- This piece closes the front of a servo motor, carries its front bearing and bolts the motor to a machine.
- All stations run rearward from the mounting face, on the shaft axis.
- Machine plate: takes a 130 mm square flange with a 110 h7 pilot, 5 mm high, and four M8 bolts on a 145 mm circle at 45 degrees.
- Shaft seal: 40 mm outside, 5 mm wide, from -4 to 1 mm, on a 25 mm shaft.
- Bearing: 52 mm outside, from 5 to 20 mm. It must slide. A wave spring in front of it needs 2.5 mm of room.
- Housing: end face at 14 mm, with a 123 H7 register 8 mm deep. M5 threads (x to the right seen from behind, y up) lie at (-35, 58), (-58, -35), (35, -58) and (58, 35) mm.
- Winding: begins at 23 mm, between radii of 42 and 58 mm.
- Load: 1.19 kN across the bearing; 25 N m from housing to plate.
- Splash and jets, IP65. 20,000 a year.

Bearing, seal, pilot and housing must share one axis, so one casting carries all four seats. Die-cast A380 gives the hollows and ribs at 20,000 a year, and only the working faces are turned.

The bearing hub is 60 mm outside, which leaves 4 mm round the 52 mm seat, or 2.7 mm at four cored flutes. Pressure there is 1,190 / (52 x 15) = 1.5 MPa. The seat's floor is at 2.5 mm, which gives the spring its room. A 4 mm web joins the hub to the flange, with four ribs on each side. The hub ends at 22 mm, short of the winding.

A 122.96 mm spigot centres the housing. Its 119.8 mm groove leaves 1.6 mm for a 2 mm O-ring, a squeeze of 0.4 mm. The M5 screws lie outside this ring, so they need no seals. Their heads sit in 6.5 mm counterbores, below the mounting face. Pockets in the flange's back thin the heavy sides.

CAD program (CadQuery, mm):

```python
"""Front shield."""

import math
import cadquery as cq

FRAME = 130
FLANGE_T, FLANGE_CORNER = 14, 12
PILOT_D, PILOT_H = 110, 5
BOLT_CIRCLE, BOLT_MOUTH = 145, 11
BOLT_HOLE = 9  # the cored holes narrow to this at the back
RECESS_D, NOSE_D = 99, 65
FACE_RIB_W, FACE_RIB_H = 6, 2.5
STOCK = 0.5
DRAFT, CORE_DRAFT = 1.5, 3
WEB = 4
RIB_W = 3.5
HOLLOW_DRAFT = 2.2
RIM = 62.3  # inner edge of the shields' cored rims
SIDE_CORE_OUT = [(RIM, 14, 1.2), (RIM, 28.5, 1.2), (56.5, 28.5, 1.2)]
FRONT_CORE_OUTS = [SIDE_CORE_OUT, [(RIM, -14, 1.2), (56.5, -28.5, 10), (47.5, -42, 1.2), (56, -44.5, 3), (RIM, -48, 1.2)],
                   [(47.5, 42, 1.2), (51, 37.5, 1.2), (54.5, 41.5, 3), (RIM, 41.5, 1.2), (RIM, 48, 1.2), (56, 44.5, 3)]]
LEAD_IN = 0.5
BARREL_R = 64.5
TIE_SCREWS = [(-35, 58), (-58, -35), (35, -58), (58, 35)]
TIE_COUNTERBORE, FRONT_SINK = 10, 6.5
REGISTER_D = 123
SPIGOT_D, SPIGOT_L, SPIGOT_BORE = REGISTER_D - 0.04, 7, 116
RING_GROOVE_D = 119.8
RING_GROOVE_W = 2.65
RING_FROM_FACE = 3.5
FRONT_BEARING = (25, 52, 15, 33.6)
SEAL_D, SEAL_W, SEAL_AT = 40, 5, -4
SEAL_LIP_BORE, SPRING_AT = 35, 2.5
FRONT_HUB_D, FRONT_HUB_END = 60, 22
CLEAR = {3: 3.4, 4: 4.5, 5: 5.5}


def polar(radius, angle):
    return radius * math.cos(math.radians(angle)), radius * math.sin(math.radians(angle))


def ring_of(diameter, count, start=0):
    return [polar(diameter / 2, start + 360 * k / count) for k in range(count)]


def lean(height, angle):
    return height * math.tan(math.radians(angle))


BOLTS = ring_of(BOLT_CIRCLE, 4, 45)
CORE_PINS = ring_of(2 * BARREL_R, 4, 45)


def outline(points):
    """A closed outline through points (u, v, radius); the third number rounds that corner."""
    sketch = cq.Sketch().polygon([p[:2] for p in points + points[:1]])
    for x, y, radius in points:
        sketch = sketch.reset().vertices(cq.selectors.NearestToPointSelector((x, y, 0))).fillet(radius)
    return sketch.reset()


def turned(points):
    """An outline of (radius, z) points, revolved about z."""
    return cq.Workplane("XZ").polyline(points).close().revolve(360, (0, 0, 0), (0, 1, 0))


def cones(points, z, bottom, top, height):
    """Upright cones that stand on level z."""
    cone = cq.Solid.makeCone(bottom, top, height)
    return cq.Workplane("XY", origin=(0, 0, z)).pushPoints(points).eachpoint(lambda place: cone.moved(place), True)


def corners(room, mouth):
    """The edges of a cored room, except those at its mouth and the seams of its round walls."""
    return room.edges().filter(
        lambda e: abs(e.Center().z - mouth) > 0.01 and not (e.geomType() == "LINE" and abs(e.Center().y) < 0.01)
    )


def core_outs(outlines, face, depth):
    """The pockets that thin each side of a shield's rim, sunk from a face toward -z."""
    pockets = cq.Workplane("XY")
    for points in outlines:
        pocket = cq.Workplane("XY", origin=(0, 0, face)).placeSketch(outline(points)).extrude(-depth, taper=CORE_DRAFT)
        for angle in (0, 90, 180, 270):
            pockets.add(pocket.rotate((0, 0, 0), (0, 0, 1), angle))
    return pockets


def spigot_profile(face, way):
    """A shield's spigot with its O-ring groove, from the joint face to its end."""
    r, groove = SPIGOT_D / 2, RING_GROOVE_D / 2
    near, far = RING_FROM_FACE - RING_GROOVE_W / 2, RING_FROM_FACE + RING_GROOVE_W / 2
    steps = [(r, 0), (r, near), (groove, near), (groove, far), (r, far), (r, SPIGOT_L - LEAD_IN), (r - LEAD_IN, SPIGOT_L), (SPIGOT_BORE / 2 - 1, SPIGOT_L)]
    return [(radius, face + way * z) for radius, z in steps]


def cast_front_shield():
    front, back, spigot_end, hub_end = -PILOT_H - STOCK, FLANGE_T + STOCK, FLANGE_T + SPIGOT_L + STOCK, FRONT_HUB_END + STOCK
    pilot, spigot, seat, seal, lip = PILOT_D / 2 + STOCK, SPIGOT_D / 2 + STOCK, FRONT_BEARING[1] / 2 - 0.3, SEAL_D / 2 - 0.3, SEAL_LIP_BORE / 2 - STOCK
    casting = (
        cq.Workplane("XY", origin=(0, 0, back))
        .placeSketch(cq.Sketch().rect(FRAME, FRAME).vertices().fillet(FLANGE_CORNER))
        .extrude(-back - STOCK, taper=DRAFT)
        .union(turned([(0, front), (pilot, front), (pilot + 0.3, 0), (spigot + 0.3, FLANGE_T), (spigot, spigot_end), (FRONT_HUB_D / 2 + 2, spigot_end),
                       (FRONT_HUB_D / 2 + 2, hub_end), (0, hub_end)]))
    )
    # Recess between pilot ring and nose, with four ribs on the diagonals
    face_ribs = (
        cq.Workplane("YX")
        .polarArray((NOSE_D + RECESS_D) / 4, 45, 360, 4)
        .rect((RECESS_D - NOSE_D) / 2 + 3, FACE_RIB_W)
        .extrude(FACE_RIB_H, taper=10)
    )
    recess = turned([(NOSE_D / 2, front), (RECESS_D / 2, front), (RECESS_D / 2 - 0.5, 0), (NOSE_D / 2 + 0.5, 0)]).cut(face_ribs)
    casting = casting.cut(corners(recess, front).fillet(0.8))
    # Hollow that clears the winding, with four more ribs
    taper = lean(hub_end - WEB, HOLLOW_DRAFT)
    ribs = (
        cq.Workplane("XY", origin=(0, 0, WEB))
        .polarArray((FRONT_HUB_D + SPIGOT_BORE) / 4, 0, 360, 4)
        .rect((SPIGOT_BORE - FRONT_HUB_D) / 2 + 3, RIB_W)
        .extrude(FLANGE_T - WEB, taper=CORE_DRAFT)
    )
    hollow = turned([(FRONT_HUB_D / 2, hub_end), (FRONT_HUB_D / 2 + taper, WEB), (SPIGOT_BORE / 2 - taper, WEB), (SPIGOT_BORE / 2, hub_end)]).cut(ribs)
    casting = casting.cut(corners(hollow, hub_end).fillet(1))
    # A cored flute thins the nose behind each front rib
    casting = casting.cut(cones(ring_of(FRONT_HUB_D + 3, 4, 45), WEB / 2, 2, 2.8, hub_end - WEB / 2))
    # Cored seats of seal and bearing, mounting holes and screw holes
    casting = (
        casting
        .cut(turned([(0, front), (seal, front), (seal - 0.5, SEAL_AT + SEAL_W - STOCK), (lip, SEAL_AT + SEAL_W - STOCK), (lip + 0.2, SPRING_AT + STOCK),
                     (seat - 0.8, SPRING_AT + STOCK), (seat, hub_end), (0, hub_end)]))
        .cut(cones(BOLTS, -STOCK, BOLT_MOUTH / 2 + 0.1, BOLT_HOLE / 2 - 0.4, back + STOCK))
        .cut(cones(TIE_SCREWS, -STOCK, TIE_COUNTERBORE / 2 - 0.3, TIE_COUNTERBORE / 2 - 0.7, FRONT_SINK))
        .cut(cones(TIE_SCREWS, FRONT_SINK - STOCK, CLEAR[5] / 2 - 0.3, CLEAR[5] / 2 - 0.7, back + STOCK - FRONT_SINK))
    )
    # Core-outs in the flange's back
    return casting.cut(core_outs(FRONT_CORE_OUTS, back, back - WEB - 1)).cut(cones(CORE_PINS, back - 8, 1.2, 1.7, 8))


pilot, seat, seal, lip = PILOT_D / 2, FRONT_BEARING[1] / 2, SEAL_D / 2, SEAL_LIP_BORE / 2
spigot = spigot_profile(FLANGE_T, 1)
# Turned: pilot, mounting face, spigot, bearing seat and seal seat
shield = cast_front_shield().intersect(
    turned([(seal + LEAD_IN, -PILOT_H), (pilot - LEAD_IN, -PILOT_H), (pilot, LEAD_IN - PILOT_H), (pilot, 0), (FRAME, 0), (FRAME, FLANGE_T), *spigot[1:],
            (spigot[-1][0], FRONT_HUB_END), (seat + LEAD_IN, FRONT_HUB_END), (seat, FRONT_HUB_END - LEAD_IN), (seat, SPRING_AT), (lip, SPRING_AT),
            (lip, SEAL_AT + SEAL_W), (seal, SEAL_AT + SEAL_W), (seal, LEAD_IN - PILOT_H)]
           if spigot[0][0] == FRAME else
           [(seal + LEAD_IN, -PILOT_H), (pilot - LEAD_IN, -PILOT_H), (pilot, LEAD_IN - PILOT_H), (pilot, 0), (FRAME, 0), (FRAME, FLANGE_T), *spigot,
            (spigot[-1][0], FRONT_HUB_END), (seat + LEAD_IN, FRONT_HUB_END), (seat, FRONT_HUB_END - LEAD_IN), (seat, SPRING_AT), (lip, SPRING_AT),
            (lip, SEAL_AT + SEAL_W), (seal, SEAL_AT + SEAL_W), (seal, LEAD_IN - PILOT_H)])
)
shield = (
    shield.copyWorkplane(cq.Workplane("XY"))
    .pushPoints(BOLTS).circle(BOLT_HOLE / 2).cutThruAll()
    .pushPoints(TIE_SCREWS).circle(CLEAR[5] / 2).cutThruAll()
    .pushPoints(TIE_SCREWS).circle(TIE_COUNTERBORE / 2).cutBlind(FRONT_SINK)
)

result = shield
```
